A robot's elbow turns between two side plates at the end of the upper arm. This is the right-hand one, ten a year. Coordinates are from the tube's axis and its end, v running on toward the elbow. The plate's inner face is the datum for depth.

- It lies on a flat of the tube's end plug, 42 mm wide, from v 0 to 22, with M4 threads at (±14, 5.5 and 16.5).
- It holds the end of a 10 mm cross shaft with an M4 thread, at (0, 57).
- The elbow's axis is at (45, 132), in a 20 x 32 x 7 bearing that goes in from the inner face.
- A stop pin with an M5 stud stands on the inner face at (-3, 80).
- A cover goes over the outside, with M3 screws at (8, 79) and (27, 102). Nothing else may stand out there.
- Forearm and payload weigh 7 kg. With the elbow's axis upright they bend the plate sideways with half of that. If the elbow is also bent square, their 16 N m pulls at the bearing edgeways with 210 N.
- Hands touch its edge.

The bearing sets the thickness: 7 mm for its seat and a 2 mm lip behind it make 9 mm. Strength asks for less. Half of 69 N, 121 mm beyond the middle of the plug's screws, bends the plate with 4.2 N m, and the 36 mm or so of width that the screw holes leave, 9 mm thick, sees about 9 MPa. Edgeways, 210 N x 121 mm = 25 N m adds about 13 MPa.

I mill it from aluminium, because the bearing's seat must be bored true to the plug's screws and the cross shaft. The outline is a taut line round these points, with 10 mm of metal round the bearing. The lip is open to 28 mm, so it touches only the outer ring.

The five M4 screws are countersunk, which keeps the outside flat under the cover. The stop pin and the cover's screws have threads right through the plate. There is also an 18 mm hole at (-19, 71). Only the left-hand plate needs it, for the arm's cables; nothing passes through it here, and it may be left out. Tumbling breaks the edges before the plate is painted, with the bearing's seat and the threads masked.

CAD program (OpenSCAD, mm):

```openscad
// Right fork cheek, seen from outside: x runs to the right from the tube's axis, y is the brief's v + 418, and z = 0 is the inner face.

$fn = 96;
eps = 0.01;

CLEAR_4 = 4.5;
SINK = 2.24;  // ISO 10642 head, in thread diameters
SEAT_6804 = [32 - 0.004 - 20 / 4000, 7];  // light press: diameter, width
UPPER_ARM = 550;
ELBOW_OFFSET = 45;
ELBOW_PIN_AT = [-3, 498];
TUBE_Z = [92, 418];
FORK_T = 9;
FORK_SCREWS = corners(14, 5.5, [0, 429]);
ELBOW_SHAFT_Z = 475;
FORK_PORT = [-19, 489];
ELBOW_COVER_SCREWS = [[8, 497], [27, 520]];

// The four points x and y to each side of a centre.
function corners(x, y, centre = [0, 0]) =
    [for (i = [-1, 1], j = [-1, 1]) centre + [i * x, j * y]];

function fork_outline(elbow_r) = [
    [-18, TUBE_Z[1] + 3, 3],
    [18, TUBE_Z[1] + 3, 3],
    [ELBOW_OFFSET, UPPER_ARM, elbow_r],
    [-13, 485, 20]
];

// The face inside a taut line laid round circles, each [x, y, radius].
module wrapped(circles) {
    hull()
        for (c = circles)
            translate([c[0], c[1]]) circle(r = c[2]);
}

// Holes right through the cheek.
module through(places, d) {
    for (p = places)
        translate([p[0], p[1], -eps])
            cylinder(h = FORK_T + 2 * eps, d = d);
}

// Clearance holes, countersunk from the outer face.
module clear_sunk(places, m, d) {
    sink = round(10 * (SINK * m + 0.05)) / 10;
    depth = (sink - d) / 2;
    through(places, d);
    for (p = places)
        translate([p[0], p[1], FORK_T - depth])
            cylinder(h = depth + eps, d1 = d, d2 = sink + 2 * eps);
}

difference() {
    linear_extrude(FORK_T) wrapped(fork_outline(26));

    through([[ELBOW_OFFSET, UPPER_ARM]], 28);
    through([FORK_PORT], 18);
    translate([ELBOW_OFFSET, UPPER_ARM, -eps])
        cylinder(h = SEAT_6804[1] + eps, d = SEAT_6804[0]);

    clear_sunk(concat(FORK_SCREWS, [[0, ELBOW_SHAFT_Z]]), 4, CLEAR_4);
    through(ELBOW_COVER_SCREWS, 3);  // M3 threads
    through([ELBOW_PIN_AT], 5);      // M5 thread
}
```
